- Lets a thermostat feel the temperature of the drink in a dispenser, through the steel table on which the bowl stands.
- Datum: underside of the table's 0.6 mm steel skin, z = 0, on the probe's axis.
- Probe: copper phial, 6 mm across and 35 mm long. It is inserted from below after the table is built in, and must be enclosed over its whole length.
- The cold plate under the table stays at least 37 mm from the axis.
- Downwards, the part passes through foam, a 12 mm hole in a plastic deck at z −23 to −26, and a 14 mm hole in a steel shelf just below.
- No load beyond the push of fitting the probe. Damp surroundings.
- 4,000 a year.

The phial is upright, but the temperature to be read is that of a flat skin. A wide button therefore collects heat from the skin and a stem carries it down round the phial.

Aluminium 6061 conducts roughly ten times better than stainless steel and turns easily. The piece is turned, drilled and parted off in one chucking.

The button is 35 mm across and 2 mm thick. It leaves about 20 mm to the cold plate, so that the probe follows the drink rather than the refrigerant. The stem is 10 mm across, which leaves 1 mm all round in the deck's hole.

The bore is 6.2 mm, with room for heat-conducting silicone round the phial. It starts 4 mm below the skin and is 38 mm deep, so the 35 mm phial disappears with 3 mm to spare. The stem ends at z −42, below the shelf, where the probe can be reached.

CAD program (CadQuery, mm):

```python
"""Probe pocket. Takes the whole phial; its button is bonded under an uncooled corner of the table, so that it follows the drink."""

import cadquery as cq

POCKET_D = 10
POCKET_H = 42
POCKET_END = 4
BUTTON_D = 35
BUTTON_H = 2
PROBE_D = 6

button = cq.Workplane("XY").circle(BUTTON_D / 2).extrude(-BUTTON_H)
pocket = cq.Workplane("XY").circle(POCKET_D / 2).extrude(-POCKET_H)

result = (
    button.union(pocket)
    .faces("<Z")
    .workplane()
    .hole(PROBE_D + 0.2, POCKET_H - POCKET_END)
)
```
